- Task: a hand screw that pushes a spring-loaded table, 0.5 mm a turn.
- Datum: outer face of a fixed brass nut, M5 × 0.5, which reaches 8 mm inward.
- Table: its hard face lies 20 mm inward of the datum at mid travel. It is driven 9.5 mm further in, where the screw must stop itself against the nut, and returns to 9.5 mm from the datum.
- Front: carries a hardened crowned pin, 2.44 mm across and 2.5 mm long, which touches the table.
- Rear: a knob with a 5.5 mm bore, 7.3 mm deep; its M2.5 set screw sits 2 mm from the knob's front face. The knob must stay clear of the nut.
- Thrust: 7 to 23 N; 1 kN at the stop if forced.
- Play in the nut: 0.005 mm at most. Clean room; no plating.
- 400 a year.

A long fine thread has to stay bright and true without plating, so the screw is turned from stainless steel 17-4PH and lapped to its nut.

The stop sets the lengths. At full travel the table's face is 29.5 mm inward of the nut's outer face, so a shoulder sits 29.5 mm behind the tip's crown. It belongs to a plain shank, 6 mm across and 2 mm long. Being thicker than the thread, it seats flat on the nut and can't wedge in it. With a 0.5 mm collar behind it, the knob stays 2.5 mm off the nut.

A 4.3 mm neck lets the thread run out before the shoulder. At least 6.8 mm of thread stays in the nut over the whole travel.

The nose has a flat-bottomed hole, 1.8 mm deep. The pin is bonded there and stands 0.7 mm proud, with its thrust on the floor. The 5.47 mm spigot has a flat for the set screw.

The model, in FreeCAD:

```python
"""X drive screw. Origin: the crown of its bonded tip, with z toward the knob; at mid travel the nut's outer face lies at z = 20."""

import FreeCAD as App
import Part
from FreeCAD import Vector

CORNER = 0.5
LEAD_IN = 0.3
ANVIL_T = 2
X_DRIVEN = 9.5  # how far the screw drives the table against the springs before its plain shank seats
SCREW_D = 5
SCREW_L = 32
SCREW_NECK_D = 4.3
SCREW_NECK_L = 1.2
COLLAR_D, COLLAR_H = 7, 0.5
SPIGOT_D = 5.5
SPIGOT_L = 7
SPIGOT_FLAT = 0.4
SPIGOT_PLAY = 0.03
TIP_D = 2.5
TIP_L = 2.5
TIP_PROUD = 0.7
NOSE_D = 3.6
NOSE_L = 1.2
BUSHING_HEAD_H = 2
X_BRACKET_L = 20
X_STOP_L = ANVIL_T + SCREW_L - COLLAR_H - X_BRACKET_L - BUSHING_HEAD_H - X_DRIVEN  # the X screw's plain shank ends the forward travel
X_STOP_D = 6  # thicker than the thread, so that it seats on the bushing's face and doesn't wedge in it


def half_section(*points):
    """The (radius, height) outline of a turned piece."""
    outline = [Vector(r, 0, z) for r, z in points]
    return Part.Face(Part.makePolygon(outline + outline[:1]))


d = SCREW_D
length = SCREW_L
neck = SCREW_NECK_D
spigot = SPIGOT_L
plain = X_STOP_L

r, stop, top = (SPIGOT_D - SPIGOT_PLAY) / 2, length - COLLAR_H - plain, length + spigot
nose = [(0, TIP_PROUD), (NOSE_D / 2, TIP_PROUD), (d / 2, TIP_PROUD + NOSE_L)]
relief = [(d / 2, stop - SCREW_NECK_L), (neck / 2, stop - SCREW_NECK_L), (neck / 2, stop)]
shank = [(X_STOP_D / 2, stop), (X_STOP_D / 2, stop + plain)]
collar = [(COLLAR_D / 2, stop + plain), (COLLAR_D / 2, length)]
section = half_section(*nose, *relief, *shank, *collar, (r, length), (r, top - LEAD_IN), (r - LEAD_IN, top), (0, top))

screw = section.revolve(Vector(0, 0, 0), Vector(0, 0, 1), 360)
tip_hole = Part.makeCylinder(TIP_D / 2, TIP_L - TIP_PROUD, Vector(0, 0, TIP_PROUD))  # its flat floor takes the tip's thrust
flat = Part.makeBox(
    SPIGOT_D, SPIGOT_D, spigot,
    Vector(SPIGOT_D / 2 - SPIGOT_FLAT, -SPIGOT_D / 2, length + CORNER),
)  # flat for the set screw
screw = screw.cut(tip_hole).cut(flat)

result = screw
Part.show(result)
```
